This part joins a ball nut, a guide carriage and the customer's tool. Datum: the screw's axis, above the carriage's middle; x points away from the motor.

- Carriage: top 18 mm below the axis, 27 mm wide, 45.4 mm long, ground on its -y side. Four M3 x 8 screws on a 20 mm square, 3.5 mm of thread.
- Nut: 22 mm across, 30 mm long, entering from +x on a 12 mm screw. Its 4 mm wide, 8 mm long key starts 2 mm from the outer end and reaches 13 mm from the axis toward +y.
- Nut's cover: 32 x 28 x 2 mm, corners 4 mm, four M3 x 8 screws on a 20 mm square, heads 1.65 mm high. Nothing may stand beyond the end faces; both strike stops.
- Tool: face 17 mm above the axis, four M4 threads on a 30 mm square.

Loads are 30 kg, 400 N working and 1,200 N at the stops. All carriage screws must be reachable with the ball screw in place. Keep within 65 mm long and 28 mm below the axis. 1,000 a year.

The nut's bore must run true to the carriage face, so I mill the slider from 6061-T6 bar and bore the seat true to the saddle. It measures 58 x 42 x 39 mm.

The saddle is 27.3 mm wide and 4 mm deep. Its -y flank is the datum for the carriage's ground side, and all 0.3 mm of play lies at +y.

The nut goes into a 22 mm seat against a shoulder with an 18 mm throat. It stands 0.1 mm proud of the floor of a 4 mm deep pocket, so the cover clamps it. The pocket sinks the cover's screw heads 0.25 mm below the end face. A 4.1 mm slot takes the key.

Counterbores 30 mm deep leave 5 mm under the carriage screws' heads, so 3 mm of each screw enters its thread. The seat starts 4.9 mm on the motor side of the middle, which leaves two screws open from above. With the cover off, the slider moves 20 mm off the nut and frees the others.

The model, in CadQuery:

```python
"""Slider. About the screw's axis. The nut goes in from +x and lies beyond the two nearer carriage screws;
with its cover off, the slider is pushed off the nut along the rail, which frees the other two."""

import math
import cadquery as cq

AXIS_Z = 50  # height of the screw's axis
EDGE = 0.4  # break of the outside edges
LEAD_IN = 0.5  # chamfer at the mouth of a seat
MOUTH = 0.2  # chamfer at the mouth of a screw hole
DRILL_POINT = 140
PITCH = {2.5: 0.45, 3: 0.5, 4: 0.7, 5: 0.8}
CLEARANCE = {2.5: 2.7, 3: 3.4, 4: 4.5, 5: 5.5}
BASE_H = 20
SEAT_DEEP = 1
SEAT_Z = BASE_H - SEAT_DEEP
GUIDE_H = 13  # rail's foot to carriage's top
CARRIAGE_W = 27
CARRIAGE_PITCH = 20
CARRIAGE_SCREW = 3
END_PLATE_TOP = 15  # above the axis; the end plate is the stop at +x
RETAINER_SCREW = 3
RETAINER_TAP_DEEP = 7
RETAINER_DRILL_DEEP = 8.5
NUT_D = 22
NUT_L = 30
SLIDER_L = 58
SLIDER_W = 42
SLIDER_TOP = END_PLATE_TOP + 2  # a long table passes over the end plate
SADDLE_Z = SEAT_Z + GUIDE_H - AXIS_Z  # the face that lies on the carriage
SADDLE_PLAY = 0.3  # all at +y: the flank at -y is the datum that the carriage's ground side lies against
SADDLE_W = CARRIAGE_W + SADDLE_PLAY
SADDLE_DEEP = 4
SLIDER_BOTTOM = SADDLE_Z - SADDLE_DEEP
SLIDER_CBORE = 6.5
SLIDER_FLOOR = 5  # under the screws' heads, which lie below the nut
SLIDER_THROAT = 18
LOAD_PITCH = 30
LOAD_THREAD = 4
LOAD_TAP_DEEP = 10
LOAD_DRILL_DEEP = 12.5
POCKET_DEEP = 4  # in the far end; it sinks the nut's cover and its screws
POCKET_PLAY = 0.2
COVER = (32, 28, 4)  # wide, high, corner; the RETAINER sizes above are those of its screw holes
COVER_PITCH = 20
NUT_PROUD = 0.1  # of its seat, so that the cover clamps it
POCKET_X = SLIDER_L / 2 - POCKET_DEEP
SHOULDER_X = POCKET_X + NUT_PROUD - NUT_L
KEY_SLOT_W = 4.1
KEY_SLOT_Y = 12.5  # centre of its round end
KEY_SLOT_DEEP = 10.5  # below the pocket's floor


def square(pitch):
    """The four corners of a square screw pattern."""
    return [(i * pitch / 2, j * pitch / 2) for i, j in ((-1, -1), (1, -1), (1, 1), (-1, 1))]


def tap_drill(thread):
    return round(thread - PITCH[thread], 2)


def point_length(d):
    return d / 2 / math.tan(math.radians(DRILL_POINT / 2))


def hole_form(*steps, mouth=0.0, point=False):
    """A stepped hole from z = 0 down. steps: (diameter, depth); it may have a chamfered mouth and end in the drill's point."""
    first = steps[0][0] / 2
    outline, top = [(0, 0), (first + mouth, 0)], mouth
    for d, depth in steps:
        outline += [(d / 2, -top)] * (top > 0) + [(d / 2, -depth)]
        top = depth
    outline.append((0, -top - point * point_length(steps[-1][0])))
    return cq.Workplane("XZ").polyline(outline).close().revolve(360, (0, 0, 0), (0, 1, 0)).val()


def retainer_hole():
    return hole_form((RETAINER_SCREW, RETAINER_TAP_DEEP), (tap_drill(RETAINER_SCREW), RETAINER_DRILL_DEEP), mouth=MOUTH, point=True)


def placed(form, places):
    """The form at each point of a workplane."""
    return places.eachpoint(lambda loc: form.moved(loc), useLocalCoordinates=True)


carriage_hole = hole_form((SLIDER_CBORE, SLIDER_TOP - SADDLE_Z - SLIDER_FLOOR), (CLEARANCE[CARRIAGE_SCREW], SLIDER_TOP - SADDLE_Z), mouth=MOUTH)
load_hole = hole_form((LOAD_THREAD, LOAD_TAP_DEEP), (tap_drill(LOAD_THREAD), LOAD_DRILL_DEEP), mouth=MOUTH, point=True)
nut_seat = hole_form((NUT_D, POCKET_X - SHOULDER_X), (SLIDER_THROAT, SLIDER_L), mouth=LEAD_IN)
screw_hole = retainer_hole()
wide, high, corner = COVER
flank = SADDLE_W / 2
top_plane = cq.Workplane("XY", origin=(0, 0, SLIDER_TOP))
pocket_floor = cq.Workplane("YZ", origin=(POCKET_X, 0, 0))

saddle = (  # with lead-ins
    cq.Workplane("YZ", origin=(0, SADDLE_PLAY / 2, SLIDER_BOTTOM))
    .polyline([(flank + EDGE, 0), (flank, EDGE), (flank, SADDLE_DEEP), (-flank, SADDLE_DEEP), (-flank, EDGE), (-flank - EDGE, 0)])
    .close()
    .extrude(SLIDER_L, both=True)
)
pocket = (  # pocket of the cover
    pocket_floor.rect(wide + 2 * POCKET_PLAY, high + 2 * POCKET_PLAY)
    .extrude(POCKET_DEEP)
    .edges("|X")
    .fillet(corner + POCKET_PLAY)
)
key_slot = (  # slot of the nut's key
    pocket_floor.center(KEY_SLOT_Y / 2, 0)
    .slot2D(KEY_SLOT_Y + KEY_SLOT_W, KEY_SLOT_W)
    .extrude(-KEY_SLOT_DEEP)
)
pocket_rim = cq.selectors.BoxSelector(
    (POCKET_X, -wide / 2 - 1, -high / 2 - 1), (SLIDER_L, wide / 2 + 1, high / 2 + 1)
)

slider = (
    cq.Workplane("XY", origin=(0, 0, SLIDER_BOTTOM))
    .rect(SLIDER_L, SLIDER_W)
    .extrude(SLIDER_TOP - SLIDER_BOTTOM)
    .edges("|Z")
    .chamfer(EDGE)
    .faces("|Z")
    .edges()
    .chamfer(EDGE)
    .cut(saddle)
    .cut(placed(carriage_hole, top_plane.pushPoints(square(CARRIAGE_PITCH))))
    .cut(placed(load_hole, top_plane.pushPoints(square(LOAD_PITCH))))
    .cut(pocket)
    .faces(">X")
    .edges(pocket_rim)
    .chamfer(EDGE)
    .cut(placed(nut_seat, pocket_floor))
    .cut(placed(screw_hole, pocket_floor.pushPoints(square(COVER_PITCH))))
    .cut(key_slot)
)

result = slider
```
